Four of these struts carry a 16 kg drone on its skids, each leaning 20 degrees from upright. The upper end enters a socket bored 16 mm and 28 mm deep, where an M3 bolt crosses it 17 mm from the end; the lower end is bonded in a foot joint bored 16.3 mm and 34 mm deep, and the bottoms of the two bores are 248 mm apart. In a landing at three times the aircraft's weight each takes 118 N upward at the skid, whose axis lies 230 mm from the upper socket's mouth, measured along the strut. They work outdoors, and every gram counts against payload. 400 a year.

The lean makes this a bending case. The skid's force acts 230 x sin 20° = 79 mm to the side of the upper socket's mouth, so the moment there is 118 N x 79 mm = 9.3 N m.

A tube carries that with the least mass. I take 5/8 inch (15.875 mm) tube of 7075-T6 with a 0.7 mm wall. Its section modulus is 121 mm³, which gives 77 MPa, well below what this alloy bears. The spare strength also covers landings on fewer than four legs.

The diameter slides into the 16 mm socket with 0.1 mm of play, and leaves 0.2 mm all round for adhesive in the foot joint. The piece is sawn to 248 mm, cross-drilled 3.2 mm for the bolt and anodised. The hole lies 11 mm inside the socket, away from the highest bending stress at its mouth.

CAD program (build123d, mm):

```python
"""Leg."""

from build123d import *

TUBE_D = 15.875
TUBE_T = 0.7
LEG_FOOT, LEG_L, LEG_BOLT = 10, 248, 241  # along the leg: skid's axis to the lower end, the tube's length, skid's axis to the bolt


def rounds(spots, d, plane=Plane.XY):
    with BuildSketch(plane) as sketch:
        with Locations(*spots):
            Circle(d / 2)
    return sketch.sketch


def tube(d, length, wall=TUBE_T):
    with BuildPart() as part:
        with BuildSketch():
            Circle(d / 2)
            Circle(d / 2 - wall, mode=Mode.SUBTRACT)
        extrude(amount=length)
    return part.part


with BuildPart() as leg:
    add(tube(TUBE_D, LEG_L))
    extrude(rounds([(0, LEG_BOLT - LEG_FOOT)], 3.2, Plane.XZ), TUBE_D, both=True, mode=Mode.SUBTRACT)

result = leg.part
```
